- Datum: centre of a hollow 46 mm ball, the body of an indoor camera; z up. This is its visible lower half.
- Upper half: starts at z 0.1. A rebate of 22.0 mm radius runs up to z 1.8 inside its rim. Two posts, 4.5 mm thick, end at x ±11.5, z 9, cored for 2.2 x 8 thread-forming screws.
- Foot: flat top at z −14.4, with 2 mm pegs, 1.4 mm high, at y ±14. M3 screws rise at y ±8, and driver ways of 5.6 mm at x ±11.5.
- Inside, on the floor: a steel disc, 33.2 x 6 mm, that takes the M3 screws. Its two notches are 9 mm wide, with round ends about x ±11.5.
- A steel dome above ends at z 2.2.
- Load: 100 N pressed down on the ball.
- 200,000 a year.

Everything fastens from below, so the shell is one ABS moulding that opens straight up and down. Its wall and floor are 1.8 mm.

Two hollow towers rise to z 9 and meet the upper half's posts. They carry the 100 N: 50 N on 23 mm² of tower is about 2.2 MPa. Each bore is 4.8 mm at the top, room for the screw's head, and leaves a 1.8 mm land above it. Inside and outside share a 0.75° draft, so the tower wall stays at 1.2 mm. At the floor a tower is 7.8 mm thick, plus a 0.4 mm root fillet, and passes the disc's notch.

A lip of 21.9 mm radius enters the rebate with 0.1 mm of play. It stops at z 1.6, clear of the steel dome. The floor has 2.2 mm holes for the pegs and 3.4 mm holes for the M3 screws. The base's outer edge stands 0.2 mm off the foot and shows an even gap.

CAD program (build123d, mm):

```python
"""Lower body shell."""

from math import radians, sqrt, tan
from build123d import *

BODY_R = 23
BODY_CUT = 14.4  # from the body's centre down to its flat base
WALL = 1.8
DRAFT = 0.75
SEAM = 0.2  # the gap that shows between two half shells
PLAY = 0.1  # a side, between mouldings that locate each other; also the thickness of a bond
BASE_REBATE = 0.8  # the body stands a seam clear of the foot, this far in from its edge
LIP_T = 1.1
BODY_LIP_R = 21.9
BODY_LIP_H = 1.6
BODY_SCREW = (2.2, 8)
HOLE_PLAY = 0.3
ROOT_R = 0.4
TOWER_X, TOWER_TOP, TOWER_D, TOWER_BORE_D = 11.5, 9, 7.2, 4.8
FOOT_SCREW = (3, 8)
FOOT_SCREW_Y = 8
FOOT_PEG_D = 2
FOOT_PEG_Y = 14
TOWERS = [(-TOWER_X, 0), (TOWER_X, 0)]
FOOT_SCREWS = [(0, -FOOT_SCREW_Y), (0, FOOT_SCREW_Y)]
FOOT_PEGS = [(0, -FOOT_PEG_Y), (0, FOOT_PEG_Y)]


def leg(radius, other):
    """On a circle of that radius, the coordinate that goes with the other."""
    return sqrt(radius**2 - other**2)


def slope(length, angle=DRAFT):
    return length * tan(radians(angle))


def turned(points, arc=360):
    """A body of revolution about z, through (radius, z) points."""
    with BuildPart(mode=Mode.PRIVATE) as part:
        with BuildSketch(Plane.XZ):
            Polygon(*points, align=None)
        revolve(axis=Axis.Z, revolution_arc=arc)
    return part.part


def drafted(outline, depth, angle=DRAFT):
    """A post or rib from the outline of its free end to its root, that far along the outline's normal; it grows by the draft."""
    solids = []
    for face in outline.faces():
        end = Plane(face.center(), z_dir=face.normal_at() * (1 if depth > 0 else -1))
        with BuildPart(mode=Mode.PRIVATE) as rib:
            extrude(face, amount=abs(depth), dir=end.z_dir)
            draft(rib.faces().filter_by(lambda f: abs(f.normal_at().dot(end.z_dir)) < 0.5), end, -angle)
        solids.append(rib.part)
    return solids


def tower_bore():
    """The well in which a body screw's head lies, open below."""
    top = TOWER_TOP - WALL
    return turned([(0, top), (0, -BODY_CUT), (TOWER_BORE_D / 2 + slope(top + BODY_CUT), -BODY_CUT), (TOWER_BORE_D / 2, top)])


inner, floor, lip_in = BODY_R - WALL, WALL - BODY_CUT, BODY_LIP_R - LIP_T
rim, base, root = (leg(BODY_R, SEAM / 2), -SEAM / 2), (leg(BODY_R, BODY_CUT - SEAM), SEAM - BODY_CUT), (lip_in - 0.12, -leg(inner, lip_in - 0.12))
with BuildPart() as shell:
    with BuildSketch(Plane.YZ):
        with BuildLine():
            RadiusArc(base, rim, -BODY_R)
            Polyline(rim, (BODY_LIP_R, -SEAM / 2), (BODY_LIP_R - slope(BODY_LIP_H), BODY_LIP_H - 0.3), (BODY_LIP_R - 0.15, BODY_LIP_H), (lip_in, BODY_LIP_H), root)
            RadiusArc(root, (leg(inner, floor), floor), inner)
            Polyline((leg(inner, floor), floor), (0, floor), (0, -BODY_CUT), (base[0] - BASE_REBATE - SEAM, -BODY_CUT), (base[0] - BASE_REBATE, base[1]), base)
        make_face()
    revolve(axis=Axis.Z)
    with BuildSketch(Plane.XY.offset(TOWER_TOP), mode=Mode.PRIVATE) as end:
        with Locations(*TOWERS):
            Circle(TOWER_D / 2)
    add(drafted(end.sketch, floor - TOWER_TOP))
    fillet(shell.edges().filter_by(GeomType.CIRCLE).filter_by(lambda e: abs(e.arc_center.Z - floor) < 0.01), ROOT_R)
    with Locations(*TOWERS):
        add(tower_bore(), mode=Mode.SUBTRACT)
        Cylinder((BODY_SCREW[0] + HOLE_PLAY) / 2, 2 * BODY_R, mode=Mode.SUBTRACT)
    with Locations(*FOOT_SCREWS):
        Cylinder(FOOT_SCREW[0] / 2 + 0.2, 2 * BODY_R, mode=Mode.SUBTRACT)
    with Locations(*FOOT_PEGS):
        Cylinder(FOOT_PEG_D / 2 + PLAY, 2 * BODY_R, mode=Mode.SUBTRACT)

result = shell.part
```
